We need the foot of a worktop tap that also houses its waste-water air gap. Heights are from the worktop, x and y from the spout axis, y to the back.
- Covers a 31.75 mm hole; 55 mm across at most.
- An 11.1 mm shank passes at x -6. A 16.3 mm leg round it stands on this part at z 31 and presses down with 900 N.
- A cover, 37.5 mm outside and 34 mm inside, sits at z 12. Its 6 mm rib, inner face at y 13.7, must locate. An M3 cone-point screw through the rib at z 16.5 must pull the cover down.
- Houses a cup 42.4 mm across, z 1.4 to 9.5, whose 17 mm collar round the shank ends at z 16.7 and needs a face at z 17 to keep its O-ring in.
- A 4 mm tube rises at x 7.5, y 7.5 and pours down at y -7.5 from z 36.
- Overflow of 0.5 L/min must escape onto the worktop, from openings at least 25.4 mm below that mouth.
- 50,000 a year, always damp.

The 900 N sets the structure. A 16 mm post with cross ribs carries the leg down to a 3 mm shelf, and from there the load goes through the spigot to the rim on the worktop. The leg bears on the post between 11.5 and 16 mm, 97 mm2, so 9 MPa, which is easy for die-cast zinc.

The ring is 47 mm across and 12 mm high, open underneath so that the cup goes in from below and the core can draw. The shelf's underside at z 17 keeps the collar's O-ring in its seat. Beyond x 3.5 the shelf is cut away for the waste tube.

A 33.7 mm spigot, 8 mm tall, centres the cover, with a groove for its rib. The screw's dimple is drilled 0.3 mm lower than the screw, so the cone pulls the cover down.

A 4 mm vent at the front and a 14 x 4 mm slot at the back give 65 mm2 for overflow. Their tops are near z 8.2, 27.7 mm below the mouth.

The model, in OpenSCAD:

```openscad
// Base ring.

$fn = 96;

// die castings
WALL = 2;
DRAFT = 1;
CORE_DRAFT = 2;
EDGE_R = 0.5;

BASE_D = 47;
BASE_H = 12;
VENT_D = 4;
VENT_MOUTH = 4.5;
VENT_Z = 6;
OVERFLOW_W = 14;  // slot at the back, as high as the vent: the two pass 1 L/min of brine if the drain blocks
SPIGOT_D = 33.7;
SPIGOT_BORE = 29.7;
SPIGOT_H = 8;
LEDGE_T = 2.5;
SHELF_T = 3;
WINDOW_X = 3.5;

// the waterway stands on this post, which takes the deck clamp's pull
POST_D = 16;
POST_RIB_L = 27;
POST_RIB_W = 3;

// rib at the back: keys the body to the base ring and takes its screw
KEY_W = 6;
KEY_Y = 13.7;
KEY_PLAY = 0.2;

// the point meets a dimple set low and draws the body down
BODY_SCREW_Z = 16.5;
DIMPLE_D = 3.4;
DIMPLE_PILOT = 1.5;
DIMPLE_DROP = 0.3;

LEG_Z = 31;
SHANK_X = -6;
SHANK_HOLE = 11.5;
BASIN_D = 38;
SHELF_Z = BASE_H + SPIGOT_H - SHELF_T;
CUP_RIM_Z = BASE_H - LEDGE_T;
DIMPLE_Y = KEY_Y - KEY_PLAY;
SLOPE = tan(DRAFT);
CORE_SLOPE = tan(CORE_DRAFT);

EDGE_FN = 32;  // facets of a full circle in the small edge fillets
EPS = 0.01;


// Revolves the part of a profile that lies right of the axis
module turned() {
    rotate_extrude()
        intersection() {
            children();
            translate([0, -BASE_D]) square(2 * BASE_D);
        }
}

module round_outer(r) {
    offset(r = r, $fn = EDGE_FN) offset(delta = -r) children();
}

module round_inner(r) {
    offset(r = -r, $fn = EDGE_FN) offset(delta = r) children();
}

// Block with rounded corners that widens upwards
module flared_block(size, r, h, slope) {
    hull()
        for (x = [-1, 1], y = [-1, 1])
            translate([x * (size.x / 2 - r), y * (size.y / 2 - r), 0])
                cylinder(h = h, r1 = r, r2 = r + h * slope);
}

// Countersunk hole (90 degrees) down from z = 0, with clearance above its mouth
module csk_hole(d, mouth, depth) {
    rotate_extrude()
        polygon([
            [0, -depth],
            [d / 2, -depth],
            [d / 2, -(mouth - d) / 2],
            [mouth / 2, 0],
            [mouth / 2, WALL],
            [0, WALL]
        ]);
}

// The hollow of the base ring, with a window in its shelf for the J-tube and a hole in its post for the shank
module base_room() {
    r = BASE_D / 2 - WALL;
    bore = SPIGOT_BORE / 2;
    tall = LEDGE_T + SPIGOT_H + EPS;
    rise = LEG_Z - SHELF_Z;
    slope = 1.5 * SLOPE;
    top = CUP_RIM_Z + tall;

    difference() {
        union() {
            // window
            intersection() {
                translate([0, 0, CUP_RIM_Z])
                    cylinder(h = tall, r1 = bore, r2 = bore - tall * slope);
                rotate([90, 0, 0])
                    linear_extrude(2 * BASE_D, center = true)
                        polygon([
                            [WINDOW_X + (CUP_RIM_Z - SHELF_Z) * CORE_SLOPE, CUP_RIM_Z],
                            [BASE_D, CUP_RIM_Z],
                            [BASE_D, top],
                            [WINDOW_X + (top - SHELF_Z) * CORE_SLOPE, top]
                        ]);
            }
            // shelf corner and cup rim are rounded; the mouth runs out below the base
            turned()
                round_outer(EDGE_R)
                    polygon([
                        [-WALL, -WALL],
                        [r + WALL * SLOPE, -WALL],
                        [r - CUP_RIM_Z * SLOPE, CUP_RIM_Z],
                        [bore, CUP_RIM_Z],
                        [bore - (SHELF_Z - CUP_RIM_Z) * slope, SHELF_Z],
                        [-WALL, SHELF_Z]
                    ]);
        }
        // wall behind the key
        translate([0, DIMPLE_Y + KEY_W / 2, CUP_RIM_Z])
            flared_block([KEY_W + 2 * WALL, KEY_W + 2 * LEDGE_T], WALL, tall + EPS, CORE_SLOPE);
    }
    // shank
    translate([SHANK_X, 0, SHELF_Z - EPS])
        cylinder(
            h = rise + 2 * EPS,
            r1 = SHANK_HOLE / 2 + (rise + EPS) * slope,
            r2 = SHANK_HOLE / 2 - EPS * slope
        );
}

module overflow_slot() {
    translate([0, BASIN_D / 2, VENT_Z])
        rotate([-90, 0, 0])
            hull()
                for (side = [-1, 1])
                    translate([side * (OVERFLOW_W - VENT_D) / 2, 0, 0])
                        cylinder(h = BASE_D, r1 = VENT_D / 2, r2 = VENT_D / 2 + BASE_D * CORE_SLOPE);
}

// Post and ribs with their foot fillet, sunk a little into the spigot
module post_and_ribs(height) {
    post_r = POST_D / 2;
    rib = POST_RIB_W / 2;
    tip = POST_RIB_L / 2;
    end = tip - rib;
    // centre of the fillet between post and rib
    fillet_x = rib + WALL;
    fillet_y = sqrt(pow(post_r + WALL, 2) - pow(fillet_x, 2));

    // growth of the outline by draft and foot fillet, as [growth, z] from the top down
    foot = LEG_Z - height;
    sunk = foot - EDGE_R;
    reach = (height - EDGE_R) * SLOPE + EDGE_R / cos(DRAFT);
    steps = EDGE_FN / 4;
    flare = [
        [0, LEG_Z],
        for (i = [0 : steps])
            let (a = 180 + DRAFT + i * (90 - DRAFT) / steps)
                [reach + EDGE_R * cos(a), foot + EDGE_R + EDGE_R * sin(a)],
        [reach, sunk]
    ];

    module half_section(r) {
        polygon(concat([[0, LEG_Z]], [for (f = flare) [r + f.x, f.y]], [[0, sunk]]));
    }

    translate([SHANK_X, 0, 0])
        difference() {
            union() {
                rotate_extrude() half_section(post_r);
                // ribs
                rotate([90, 0, 0])
                    linear_extrude(2 * end, center = true) {
                        half_section(rib);
                        mirror([1, 0]) half_section(rib);
                    }
                for (y = [-end, end])
                    translate([0, y, 0]) rotate_extrude() half_section(rib);
                // webs that the fillets are cut from
                for (side = [-1, 1])
                    translate([0, 0, foot - EPS])
                        linear_extrude(height + EPS)
                            polygon([[0, 0], [fillet_x, side * fillet_y], [-fillet_x, side * fillet_y]]);
            }
            // fillets between post and ribs
            for (x = [-fillet_x, fillet_x], y = [-fillet_y, fillet_y])
                translate([x, y, 0])
                    rotate_extrude()
                        polygon(concat(
                            [[0, LEG_Z + EPS], [WALL, LEG_Z + EPS]],
                            [for (f = flare) [WALL - f.x, f.y]],
                            [[0, sunk]]
                        ));
        }
}

module base_casting() {
    r = BASE_D / 2;
    top = BASE_H + SPIGOT_H;

    difference() {
        union() {
            turned()
                round_inner(EDGE_R)
                    round_outer(EDGE_R)
                        polygon([
                            [-WALL, 0],
                            [r, 0],
                            [r - BASE_H * SLOPE, BASE_H],
                            [SPIGOT_D / 2, BASE_H],
                            [SPIGOT_D / 2 - 1.5 * SPIGOT_H * SLOPE, top],
                            [-WALL, top]
                        ]);
            post_and_ribs(LEG_Z - top);
        }
        // groove for the body's key
        translate([0, DIMPLE_Y + KEY_W / 2, BASE_H])
            flared_block([KEY_W + 2 * KEY_PLAY, KEY_W], 2 * EDGE_R, SPIGOT_H + EPS, SLOPE);
        base_room();
        overflow_slot();
    }
}


difference() {
    base_casting();
    // vent; its clearance takes the drafted wall in front of the countersink
    translate([0, VENT_Z * SLOPE - BASE_D / 2, VENT_Z])
        rotate([90, 0, 0])
            csk_hole(VENT_D, VENT_MOUTH, 2 * WALL);
    // dimple
    translate([0, DIMPLE_Y, BODY_SCREW_Z - DIMPLE_DROP])
        rotate([-90, 0, 0])
            csk_hole(DIMPLE_PILOT, DIMPLE_D, KEY_W);
}
```
